Design the shaft that takes the torque of a small lock motor's coil to its gearbox. Positions run rearward from the can's front face, with the rotor at its rear stop.

- Acetal pinion: blind hole, 0.68 mm with a flat 0.225 mm off the axis, z = −1.6 to −0.8. The hole's floor rests on the shaft's end. A fixed tube lies 0.1 mm behind the pinion.
- Two oiled bronze bushes, bore 0.70 mm, at z = −0.7 to 0.3 and 5.1 to 6.1. The shaft slides in through both from the rear.
- Loose washer, bore 0.7 mm, z = 6.2 to 6.3.
- Nylon hub carrying the coil, moulded round the shaft from z = 6.3 to 9.0. It must not slip.
- Nylon cap: the shaft's rear end runs on it at z = 9.2. The rotor can float 0.1 mm forward.

Stall torque is 0.63 mN m/A × 0.86 A = 0.54 mN m, and top speed about 43,000 rpm. Expect damp, dusty air and no re-oiling. Yearly need: 500,000.

I cut the shaft from 420 stainless wire, harden it and grind it all over. Hardened 420 resists both wear in the bushes and rust in damp air.

It has one diameter, 0.69 mm, so it slides through both bushes with 0.01 mm play and can be ground centreless.

A flat 0.12 mm deep drives the pinion. At stall the pressure at its edge is about 0.54 / (0.8 × 0.26² / 3) = 30 MPa, roughly half of what acetal bears. The flat is 0.85 mm long and stops 0.05 mm short of the front bush, which therefore runs on a full round. An equal flat from z = 6.3 keys the hub. Even counted as a 0.57 mm round, the flatted section sees only 16 × 0.54 / (π × 0.57³) = 15 MPa.

The length, 10.8 mm, sets the pinion's 0.1 mm gap, so both ends are ground to within 0.01 mm. Chamfers of 0.04 mm ease the front end into the bushes and keep a sharp edge off the nylon cap.

The model, in CadQuery:

```python
"""Rotor shaft. One flat keys the pinion, the other the hub that is moulded on.

The model's z = 0 is the shaft's front end, 1.6 mm in front of the can's front face; z runs rearward.
"""

import cadquery as cq

BUSH_FIT = 0.01
CAN_L = 9.3
NECK_L = 1.1
MAGNET_L = 5.0
MAGNET_Z = NECK_L
BUSH_BORE = 0.7
TUBE_END_Z = MAGNET_Z + MAGNET_L
PLUG_L = 0.8
WELL_DEPTH = 0.7
SHAFT_D, SHAFT_Z = BUSH_BORE - BUSH_FIT, -1.6
SHAFT_L = CAN_L - PLUG_L + WELL_DEPTH - SHAFT_Z
SHAFT_FLAT, SHAFT_FLAT_L, SHAFT_CHAMFER = 0.12, 0.85, 0.04
WASHER_T = 0.1
END_PLAY = 0.1
HUB_Z = TUBE_END_Z + END_PLAY + WASHER_T

flats = (
    cq.Workplane("XY")
    .pushPoints([(SHAFT_D / 2 - SHAFT_FLAT, 0, z) for z in (0, HUB_Z - SHAFT_Z)])
    .box(SHAFT_D, SHAFT_D, SHAFT_FLAT_L, centered=(False, True, False))
)

shaft = (
    cq.Workplane("XY")
    .circle(SHAFT_D / 2)
    .extrude(SHAFT_L)
    .edges("%CIRCLE")
    .chamfer(SHAFT_CHAMFER)
    .cut(flats)
)

result = shaft
```
